This part closes the tail of a camera dolly's housing (bore 47 mm), with the geared motor inside and a removable drive wheel outside; 10,000 a year. Datum is the output axis at the housing's end face. A bush 10 mm outside and 12 mm long, with a 14 × 2 flange at its outer end, starts 3.5 mm inside. The motor's face lies 12.5 mm inside, its shaft 15.75 mm from the axis, 39° from straight down to the right as seen from the wheel, for module 0.5 gears, and its M3 ears are 42 mm apart, centred 5.75 mm off the axis toward that shaft. The shaft and its pinion's hub, 7.2 mm across, end 3 mm inside. The wheel's sleeve, 37.9 mm in bore with a 3 mm key on top, needs 14 mm of seat and passes on 0.02 N m of drag. Two sprung catches, 12 mm wide and 22° below level, travel 2 mm radially. The housing is split level with the axis, and a groove 2.25 to 4.9 mm inside takes a rim 53.2 mm across, with room for 26.2 mm above the axis and 24.9 mm below it. The upper half offers two screw bosses 25.2 mm to each side, 7.2 mm inside, whose seats face down 4 mm above the axis.

The gears stay in mesh only if motor and bush keep their 15.75 mm, so one piece carries both. Zinc die casting forms the many guides and seats in one shot, and holds a pressed bush and tapped M3 threads.

- **Plate:** 2.7 mm thick, with two posts about 10 mm long up to the motor's ears.
- **Bush:** a 16 mm tube braced by three ribs. Its seat is bored and reamed in the same jig that drills and taps the posts, so the gear centres don't rest on casting accuracy.
- **Wheel seat:** a spigot of 37.6 mm, 14 mm long, with 0.15 mm of clearance round it and a 3.3 mm keyway that takes the drag.
- **Catches:** windows cut through the spigot, with cheeks that guide each catch and ledges that keep it in.

Two tabs reach forward to the housing's bosses.

The model, in CadQuery:

```python
"""Motor bracket. The housing's rear plate: motor posts inside; the bush's tube, catch guides and the spigot for the wheel's sleeve outside.
x runs along the output axis toward the wheel, with the housing's end face at x = 61; z is up, and the far side is +y, on the right as seen from the wheel"""

import cadquery as cq

BARREL_L = 61
DRAFT = 0.7
NEAR = -1
FAR = 1
TAIL_BORE_R = 23.5
BRACKET_SCREWS, BRACKET_TAB_Z = [(53.8, flank * 25.2) for flank in (NEAR, FAR)], (2, 4)
SCREW_HOLE = 2.4
BOSS_R = 2.3
MODULE = 0.5
PINION_TEETH = 18
GEAR_TEETH = 45
CENTRES = MODULE * (PINION_TEETH + GEAR_TEETH) / 2
GEAR_X, GEAR_W = 51.5, 4.8
MOTOR_ANGLE = 39
MOTOR_X = 48.5
MOTOR_OFFSET = 10
EAR_PITCH = 42
MOTOR_SHAFT_L = 9.5
PINION_HUB_R, PINION_ROOM = 3.6, 1  # end room, for the scatter of the motor shaft's length and the pinion's gate scar
POCKET_R = PINION_HUB_R + 0.5
PLATE_X, PLATE_FLANGE_R, PLATE_FLANGE_X, PLATE_FLATS = 58.5, 26.6, 56.4, (-24.9, 26.2)
SPIGOT_R, SPIGOT_X, KEY_W = 18.8, 75, 3
BUSH, BUSH_FLANGE, BUSH_X, TUBE_R = (6.03, 10, 12), (14, 2), 57.5, 8  # bore, outside and length; ISO 2795
BUSH_END = BUSH_X + BUSH[2]
BUSH_SEAT, TUBE_END = BUSH[1] - 0.02, BUSH_END - BUSH_FLANGE[1]  # press fit
POST_THREAD, POST_DRILL = 6.5, 8  # M3
CATCH_ANGLE, CATCH_TRAVEL = 22, 2  # below level
FIN_W = 4
FIN_R = (16, 18.5, 23)
FOOT_W = 7.4
STEM_R = 11.5
FOOT_X, FOOT_T = GEAR_X + GEAR_W + PINION_ROOM + 0.3, 1.8  # behind the pinion's teeth, wherever they stand
FOOT_SEAT_X = FOOT_X + FOOT_T + 0.1
HOOK_R = 13
GUIDE_HALF = 6.2
SPRING_X = 64.8
SPRING_D = 4
SPRING_SEAT = 8.8
RADIAL = (90 + CATCH_ANGLE, -90 - CATCH_ANGLE)  # turns about x that point z out through a catch
EARS = [(flank * EAR_PITCH / 2, MOTOR_OFFSET - CENTRES) for flank in (NEAR, FAR)]  # in the motor's turned frame


def outline(*corners):
    """A closed outline through corners (u, v), or (u, v, radius) where one is rounded."""
    sketch = cq.Sketch().polygon([corner[:2] for corner in corners + corners[:1]])
    for u, v, *radius in corners:
        if radius:
            sketch = sketch.reset().vertices(cq.NearestToPointSelector((u, v, 0))).fillet(*radius)
    return sketch


def across(x, angle=0):
    """A workplane across the output axis at x, turned about it."""
    return cq.Workplane("YZ", origin=(x, 0, 0)).transformed(rotate=(0, 0, angle))


def oblong(plane, u, v):
    """A rectangle on a workplane that spans u and v."""
    return plane.moveTo(sum(u) / 2, sum(v) / 2).rect(abs(u[1] - u[0]), abs(v[1] - v[0]))


bore, front, end = BUSH_SEAT / 2, BUSH_X, TUBE_END
lip = TAIL_BORE_R - 0.15
profile = outline(
    (front, bore), (front, TUBE_R), (PLATE_X - 0.2, TUBE_R), (PLATE_X - 0.2, 21.4, 0.5), (PLATE_FLANGE_X, 21.6),
    (PLATE_FLANGE_X, PLATE_FLANGE_R), (PLATE_X - 0.1, PLATE_FLANGE_R), (PLATE_X - 0.1, lip), (BARREL_L, lip),
    (BARREL_L, SPIGOT_R), (SPIGOT_X - 0.7, SPIGOT_R - 0.14), (SPIGOT_X, SPIGOT_R - 0.7), (SPIGOT_X, SPIGOT_R - 1.7),
    (BARREL_L, SPIGOT_R - 2, 0.5), (BARREL_L, TUBE_R + 0.1, 0.5), (end, TUBE_R), (end, bore + 0.4), (end - 0.4, bore),
)
bracket = cq.Workplane("XY").placeSketch(profile).revolve(360, (0, 0, 0), (1, 0, 0))

post = cq.Solid.makeCone(2.8, 3.1, PLATE_X - MOTOR_X - 0.1)
ears = across(MOTOR_X, MOTOR_ANGLE).pushPoints(EARS)
bracket = (
    bracket.union(ears.eachpoint(lambda loc: post.moved(loc), True))
    .cut(ears.circle(1.5).extrude(POST_THREAD))
    .cut(ears.circle(1.25).extrude(POST_DRILL))
)

rise = end - BARREL_L + 0.5
for angle in (-40, 40, 180):
    bracket = bracket.union(oblong(across(BARREL_L - 0.5, angle), (-1, 1), (TUBE_R - 1, SPIGOT_R - 1)).extrude(rise, taper=2))

for angle in RADIAL:
    # cheeks, with the ledges that the catch's hooks snap under, and the spring's seat
    for side in (1, -1):
        cheek = [(GUIDE_HALF, 17), (GUIDE_HALF, HOOK_R), (GUIDE_HALF + 0.8, HOOK_R), (GUIDE_HALF + 0.8, 7.5), (5, 4.5), (7, 2), (GUIDE_HALF + 2.2, 5), (GUIDE_HALF + 2.2, 16)]
        bracket = bracket.union(across(BARREL_L - 0.5, angle).polyline([(side * y, r) for y, r in cheek]).close().extrude(rise, taper=0.5))
    bracket = bracket.union(oblong(across(BARREL_L - 0.5, angle), (-3.7, 3.7), (TUBE_R - 2, STEM_R - CATCH_TRAVEL)).extrude(rise, taper=0.5))
    bracket = bracket.cut(oblong(across(SPRING_X - SPRING_D / 2 - 0.2, angle), (-2.2, 2.2), (SPRING_SEAT, TUBE_R + 4)).extrude(8, taper=-0.5))
    # ways for the catch's button, fin and foot
    floor = FIN_R[0] - CATCH_TRAVEL - 0.3
    bracket = (
        bracket.cut(oblong(across(BARREL_L, angle), (-GUIDE_HALF, GUIDE_HALF), (HOOK_R + 1, 22)).extrude(SPIGOT_X - BARREL_L, taper=-0.5))
        .cut(oblong(across(PLATE_X - 1, angle), (-FIN_W / 2 - 0.15, FIN_W / 2 + 0.15), (floor, 30)).extrude(4))
        .cut(oblong(across(FOOT_SEAT_X, angle), (-FOOT_W / 2 - 0.2, FOOT_W / 2 + 0.2), (floor, 30)).extrude(-4, taper=-3))
    )

# pocket for the motor shaft's end and the pinion's hub; it runs out into the way of the far catch's foot
pocket = (
    across(MOTOR_X + MOTOR_SHAFT_L + PINION_ROOM, MOTOR_ANGLE)
    .transformed(offset=(0, -CENTRES, 0), rotate=(0, 0, 90 - CATCH_ANGLE - MOTOR_ANGLE))
    .center(POCKET_R / 2, 0)
    .placeSketch(cq.Sketch().rect(3 * POCKET_R, 2 * POCKET_R).vertices().fillet(PINION_HUB_R))
    .extrude(-PINION_ROOM, taper=-10)
)
keyway = oblong(across(BARREL_L + 2), (-KEY_W / 2 - 0.15, KEY_W / 2 + 0.15), (15, 20)).extrude(SPIGOT_X - BARREL_L, taper=-DRAFT)
bracket = bracket.cut(pocket).cut(keyway).intersect(oblong(across(0), (-30, 30), PLATE_FLATS).extrude(80))

# two tabs that are screwed to the housing's bosses
for x, y in BRACKET_SCREWS:
    tab = oblong(across(PLATE_X - 0.1), (y - 2.05, y + 2.05), BRACKET_TAB_Z).extrude(x - BOSS_R - PLATE_X, taper=0.5)
    hole = cq.Workplane("XY").moveTo(x, y).circle(SCREW_HOLE / 2).extrude(BRACKET_TAB_Z[1])
    bracket = bracket.union(tab).cut(hole)

result = bracket
```
